This conductor takes one phase's current from a contactor's terminal down to the heater of a thermal relay. Here x is from the phase's centre line, y from the relay's reset axis (positive toward the contactor), and z from the mounting plate.

- 50 A, at most 3.5 A/mm².
- Contactor terminal box: y = 12 to 23, window 8.4 wide. The link lies on a bar whose top is at z = 83.5 and is clamped by a set screw.
- The way there is a slot 8.4 wide through the relay's wall, open above z = 81.
- Heater: 3.3 mm wire along y, at x = -4 and z = 37.5, to be brazed; it ends at y = 5.
- Seat at z = 22, with a pilot hole for a 2.9 screw at x = 2.5, y = -4.5.
- Chamber at the seat: 16.9 wide, from a live part at y = -10.5 to a wall at y = 5.4.
- Yearly need: 60,000.

The link joins a low seat, a brazed wire and a high clamp, so I bend it from one 2 mm copper strip in a progressive die and plate it with silver.

The foot lies on the seat and takes the screw. It only anchors the link, since the current leaves at the heater. Foot and lower upright are 15 mm wide, which leaves 1.8 mm of copper beside the off-centre 3.4 mm heater hole.

Above z = 44 the strip narrows to 8 mm for the wall slot and the terminal's window. This neck carries the full current: 8 × 2 = 16 mm², or 3.1 A/mm².

The upright stands at y = 3 to 5, just inside the chamber's wall. At the top it turns toward the contactor, with its underside at z = 83.5, and runs to y = 23, so the set screw presses on full metal. Both bends have a 2 mm inside radius, one strip thickness.

The model, in build123d:

```python
"""Input link. Its tongue is clamped in the contactor's terminal box."""

from build123d import *

DRAFT = 0.5
STOP_Y = -36
BEND_R = 2
CONTACTOR_AT = (-22, 30.5)
DECK_Z = 81.5
BAR_T = 2
TERMINAL_Y = 49
CAGE = (13, 11)
TONGUE_W = 8
FIX_HOLE = 3.2
SEAT_Z = 22
LINK_FIX = (2.5, -4.5)
ROOT_Z = 34
HEATER_D = 3.3
HEATER_SPAN = 8
LINK_W, LINK_T, LINK_Y, LINK_FOOT, LINK_END = 15, 2, 3, -8.5, CONTACTOR_AT[1] - TERMINAL_Y + CAGE[1] / 2 - STOP_Y
LEAD_Z, LINK_NECK_Z = ROOT_Z + 3.5, ROOT_Z + 10
MIDDLE = [(0, 0)]


def boss(size, z0, z1, at=MIDDLE, r=0, end_r=0, draft=DRAFT, sides=0, mode=Mode.ADD):
    """A drafted extrusion that narrows from z0 to z1. size: a diameter, (width, height) or (x0, x1, y0, y1).
    r rounds its corners, end_r the edges at z1."""
    with BuildSketch(Plane.XY.offset(z0)) as plan:
        with Locations(*at):
            if sides:
                RegularPolygon(size / 2, sides, major_radius=False)
            elif not isinstance(size, tuple):
                Circle(size / 2)
            elif len(size) == 2:
                Rectangle(*size)
            else:
                with Locations((size[0], size[2])):
                    Rectangle(size[1] - size[0], size[3] - size[2], align=Align.MIN)
        if r:
            fillet(plan.vertices(), r)
    solid = extrude(plan.sketch, abs(z1 - z0), taper=draft, mode=Mode.PRIVATE)
    if end_r:
        solid = Compound([s.fillet(end_r, s.edges().group_by(Axis.Z)[-1]) for s in solid.solids()])
    add(solid if z1 > z0 else solid.mirror(Plane.XY.offset(z0)), mode=mode)


def pocket(size, z0, z1, at=MIDDLE, **how):
    boss(size, z0, z1, at, mode=Mode.SUBTRACT, **how)


def hole(size, z0, z1, at=MIDDLE, **how):
    pocket(size, z0, z1, at, draft=0, **how)


def bent_strip(plane, corners, thickness, radius, width):
    """Strip bent along the corners of its middle line."""
    with BuildSketch(plane) as section:
        with BuildLine():
            FilletPolyline(*corners, radius=radius + thickness / 2)
        trace(line_width=thickness)
    extrude(section.sketch, width / 2, both=True)


y, low, z = LINK_Y + LINK_T / 2, SEAT_Z + LINK_T / 2, DECK_Z + BAR_T + LINK_T / 2
with BuildPart() as p:
    bent_strip(Plane.YZ, [(LINK_FOOT, low), (y, low), (y, LINK_NECK_Z)], LINK_T, BEND_R, LINK_W)
    bent_strip(Plane.YZ, [(y, LINK_NECK_Z), (y, z), (LINK_END, z)], LINK_T, BEND_R, TONGUE_W)
    hole(FIX_HOLE, low - LINK_T, low + LINK_T, [LINK_FIX])
    with Locations((-HEATER_SPAN / 2, y, LEAD_Z)):
        Cylinder(HEATER_D / 2 + 0.05, LINK_T, rotation=(90, 0, 0), mode=Mode.SUBTRACT)

result = p.part
```
